- Cover for the electronics end of a robot wrist joint; people work beside it.
- Datum: z along the joint's axis, x toward the joint's side branch.
- It closes a round housing, 76 mm outside and 69 mm inside, whose rim is cut at a slant: z = 70.5 mm on the axis, rising 23° toward +x.
- A foam seal lies on the rim and should be squeezed to 2 mm.
- Three spacers with M2.5 threads end at z = 92.6 mm, 29.5 mm off the axis, at 60°, 180° and 300° from x.
- Leads arch up to z = 96 mm near the middle.
- Splashes and dust; knocks from people and benches; no load from the arm.
- 120 a year, with no mould.

With no mould allowed and a slanted, domed shape, the lid is printed in PA12 powder and painted. PA12 is tough enough for knocks, and printing makes the slant and inner columns at no extra cost.

The dome continues the housing's 76 mm barrel and tops out at 104 mm. With a wall of about 3 mm, its roof clears the leads by roughly 5 mm. The shoulder is rounded, as people touch it.

Three columns, 8.6 mm across, reach down to the spacers at 92.6 mm. These set the lid's height, so the foam is squeezed to 2 mm however hard the screws are tightened. Each M2.5 screw sits deep in a 5.4 mm counterbore, on a floor 2.5 mm thick.

The counterbores catch water, and the 2.9 mm holes in their floors lead to the electronics, past screw heads that don't seal. So each counterbore is closed by a plug of 6 mm silicone cord, 3 mm long, pressed in over the screw's head, where nearly 5 mm of depth is free. Squeezed to 5.4 mm across, the plug grows to 3.7 mm long and ends about 1 mm below the dome, out of the way of knocks; a 4 mm piece would grow to 4.9 mm and stand proud at the outer edge. A hook picks the plugs out when the lid has to come off.

The lower edge is cut parallel to the housing's rim, 2 mm above it, and carries a bead that stands 0.8 mm proud.

The part in build123d (millimetres):

```python
"""Small lid."""

import math
from collections import namedtuple
from functools import cache
from types import SimpleNamespace
from build123d import *

CLEAR = {2: 2.4, 2.5: 2.9, 3: 3.4, 4: 4.5, 5: 5.5, 6: 6.6, 8: 9, 10: 11}
GASKET_GAP = 2
LID_T = 2.5
BOARD_T = 1.6
ENCODER_GAP, ENCODER_HEAD = 2, 1.6  # the optical head wants 1 to 2.5 mm to its disc
FLOAT = 1
TUBE_STEP = 1
SEAL_W = 4
SEAL_WEB = 1
RACE_GRIND = 0.08
SNAP_LAND = 1.8
LARGE = SimpleNamespace(
    name="Large", r=59, stub_r=56.5, axis=65, stub=71, seam=102.5, slant=20, top=136, crown=12, blend=4,
    spigot_r=51.5, spigot=11, cup_r=44.5, collar=3, dish=4, ring_m=4, ring_n=8, radial_l=12, dowel=(4, 10),
    gear_r=55, gear_z=12, gear_end=34, gear_bolt_r=51, gear_l=35, out_r=42.5, out_bolt_r=38.5, out_l=16, flex_r=31,
    cam_z=2, cam_w=11.5, cam_flat=8, plate_end=38, hub_r=22, bearing=(25, 37, 7), front_z=31, seal=(28, 35), tube_seal=24, snap=(38, 1.5, 2.3),
    stator_r=47, stack=(44, 64), turns=4, air_r=29.5, magnet_bore=36, web=(70, 79), room_r=55, waist_r=52, pocket_x=30,
    end_d=23, shaft_bore=19, tube_d=18, tube_wall=1.5, star_r=28, star_hub=17, star_t=2, star_lift=2.5, lining=1, pin_d=5, disc_r=22,
    small_m=3, spacer_r=49, spacer_angles=(45, 135, 225, 315), low_spacer=22, high_spacer=20, lid_floor=3, lid_l=8,
    solenoid=(14, 18, 11), solenoid_m=3, solenoid_ear=11, lead_r=38, lead_d=14, magnet=(17, 6),
    tube_plug=(-36, 0), stub_plug=(28, 0), brake_plug=(40, -16), phase_pitch=8, motor_pitch=3.5, riser_x=56.6, riser_h=16, wire=4.4, phase_wire=2,
    spring_d=32, spring_h=4.5, spring_t=0.6, waves=3, groove_d=22, clip_t=1.2, clip_w=2.9, torque=(87, 150),
)
SMALL = SimpleNamespace(
    name="Small", r=38, stub_r=36.5, axis=47.7, stub=47, seam=70.5, slant=23, top=104, crown=9, blend=3,
    spigot_r=33, spigot=8.5, cup_r=27.5, collar=2, dish=3.5, ring_m=3, ring_n=6, radial_l=8, dowel=(3, 8),
    gear_r=35, gear_z=8.5, gear_end=23.5, gear_bolt_r=31.5, gear_l=25, out_r=25, out_bolt_r=22, out_l=12, flex_r=17.5,
    cam_z=1.5, cam_w=7.5, cam_flat=5, plate_end=26.5, hub_r=15.5, bearing=(17, 26, 5), front_z=22, seal=(19, 27), tube_seal=16, snap=(26.8, 1.2, 1.75),
    stator_r=27, stack=(31, 43), turns=3, air_r=16.5, magnet_bore=21, web=(47, 53), room_r=34.5, waist_r=31.5, pocket_x=21,
    end_d=15, shaft_bore=11, tube_d=10, tube_wall=1.5, star_r=16, star_hub=11, star_t=1.5, star_lift=1.5, lining=0.8, pin_d=3, disc_r=13,
    small_m=2.5, spacer_r=29.5, spacer_angles=(60, 180, 300), low_spacer=18, high_spacer=20, lid_floor=2.5, lid_l=6,
    solenoid=(9, 13, 8), solenoid_m=2, solenoid_ear=7.5, lead_r=21.5, lead_d=6, magnet=(10, 5),
    tube_plug=(-22, -10), stub_plug=(15, -16), brake_plug=(21, -6), phase_pitch=6, motor_pitch=2.5, riser_x=32.5, riser_h=17, wire=3.6, phase_wire=1.2,
    spring_d=22, spring_h=2.6, spring_t=0.25, waves=3, groove_d=14.3, clip_t=1, clip_w=2.2, torque=(10, 28),
)
for size in (LARGE, SMALL):
    size.socket = size.spigot + 0.5
    size.mouth_z = size.dish - size.spigot
    size.tube_z = size.mouth_z + 1.5
    size.race = size.tube_d - RACE_GRIND
    size.shaft_z = size.cam_z + SEAL_W + 0.5
    size.hub_z = size.front_z - SEAL_WEB - SEAL_W
    size.snap_z = size.front_z + size.bearing[2]
    size.snap_groove = (size.snap_z - 0.1, size.snap_z + size.snap[1])
    size.hub_end = size.snap_groove[1] + SNAP_LAND
    size.back_z = size.web[0] - FLOAT
    size.clutch_z = size.web[1] + size.star_lift
    size.star_z = size.clutch_z + size.lining
    size.spring_z = size.star_z + size.star_t + size.lining
    size.clip_z = size.spring_z + size.spring_h + size.lining
    size.groove = (size.clip_z - 0.1, size.clip_z + size.clip_t)  # DIN 471
    size.disc_z = size.groove[1] + 1.5
    size.board_z = size.web[1] + size.low_spacer
    size.shaft_end = size.board_z - ENCODER_HEAD - ENCODER_GAP
    size.journal = size.tube_d - TUBE_STEP
    size.magnet_z = size.board_z + BOARD_T + 2.5
    size.tube_end = size.magnet_z + size.magnet[1] + 1
    size.post_z = size.board_z + BOARD_T + size.high_spacer
    size.board_r = size.room_r - 1.5
Drilling = namedtuple("Drilling", "at along d depth tap tap_depth sink ream flat fine", defaults=(0, 0, 0, False, False, 0))
DOWN = (0, 0, -1)


def polar(r, angle):
    return r * math.cos(math.radians(angle)), r * math.sin(math.radians(angle))


def plain(at, along, d, through, sink=0):
    return Drilling(tuple(at), tuple(along), d, through + 0.5, sink=sink)


def counterbored(at, along, d, deep):
    return Drilling(tuple(at), tuple(along), d, deep, flat=True)


def drill_shape(hole):
    r, cone = hole.d / 2, 0 if hole.flat else 0.3 * hole.d
    mouth = hole.sink / 2 + 0.2 if hole.sink else max(hole.tap, hole.d) / 2
    steps = [(r, hole.sink / 2 - r)] if hole.sink else [(mouth, hole.tap_depth), (r, hole.tap_depth)] if hole.tap else []
    points = [(0, -0.2), (mouth, -0.2), *steps, (r, hole.depth), (0, hole.depth + cone)]
    return Plane(hole.at, z_dir=hole.along).location * Rot(0, 0, 37) * Solid.revolve(Face(Wire.make_polygon([(a, 0, b) for a, b in points])), 360, Axis.Z)


def drill(holes):
    """Drills, counterbores and taps the piece that is being built."""
    for kind in ([h for h in holes if h.flat], [h for h in holes if not h.flat]):
        if kind:
            add([drill_shape(h) for h in kind], mode=Mode.SUBTRACT)


def seam_plane(size, lift=0):
    return Plane((0, 0, size.seam), x_dir=(0, 1, 0), z_dir=(-math.sin(math.radians(size.slant)), 0, math.cos(math.radians(size.slant)))).offset(lift)


def spacer_points(size):
    return [polar(size.spacer_r, angle) for angle in size.spacer_angles]


def lid_dome(size, wall):
    """The lid's outside, or with a wall its inside: a barrel with a soft shoulder and a shallow crown."""
    r, top, low = size.r - wall, size.top - wall, size.web[0] - 10
    with BuildSketch(Plane.XZ) as sketch:
        with BuildLine():
            Polyline((0, top), (0, low), (r, low), (r, top - 2.5))
            SagittaArc((0, top), (r, top - 2.5), 0.6)
        make_face()
        fillet(sketch.vertices().sort_by_distance((r, top - 2.5))[0], size.crown - 3 - wall)
    return Solid.revolve(sketch.sketch.face(), 360, Axis.Z)


def build_lid(size):
    m = size.small_m
    with BuildPart() as lid:
        Cylinder(size.r + 0.8, size.top + 20, align=(Align.CENTER, Align.CENTER, Align.MIN))
        split(bisect_by=seam_plane(size, GASKET_GAP + 2.5), keep=Keep.BOTTOM)  # the bead round the rim
        add(lid_dome(size, 0))
        with BuildPart(mode=Mode.SUBTRACT):
            add(lid_dome(size, LID_T + 0.5))
            with Locations(*[(x, y, size.post_z) for x, y in spacer_points(size)]):
                Cylinder(m + 1.8, size.top, align=(Align.CENTER, Align.CENTER, Align.MIN), mode=Mode.SUBTRACT)
        split(bisect_by=seam_plane(size, GASKET_GAP), keep=Keep.TOP)
        tops = [(x, y, size.top) for x, y in spacer_points(size)]  # a plug of silicone cord closes each well over its screw
        drill([counterbored(at, DOWN, 2 * m + 0.4, size.top - size.post_z - size.lid_floor) for at in tops]
                + [plain(at, DOWN, CLEAR[m], size.top - size.post_z) for at in tops])
    return lid.part


@cache
def make_small_lid():
    return build_lid(SMALL)


result = make_small_lid()
```
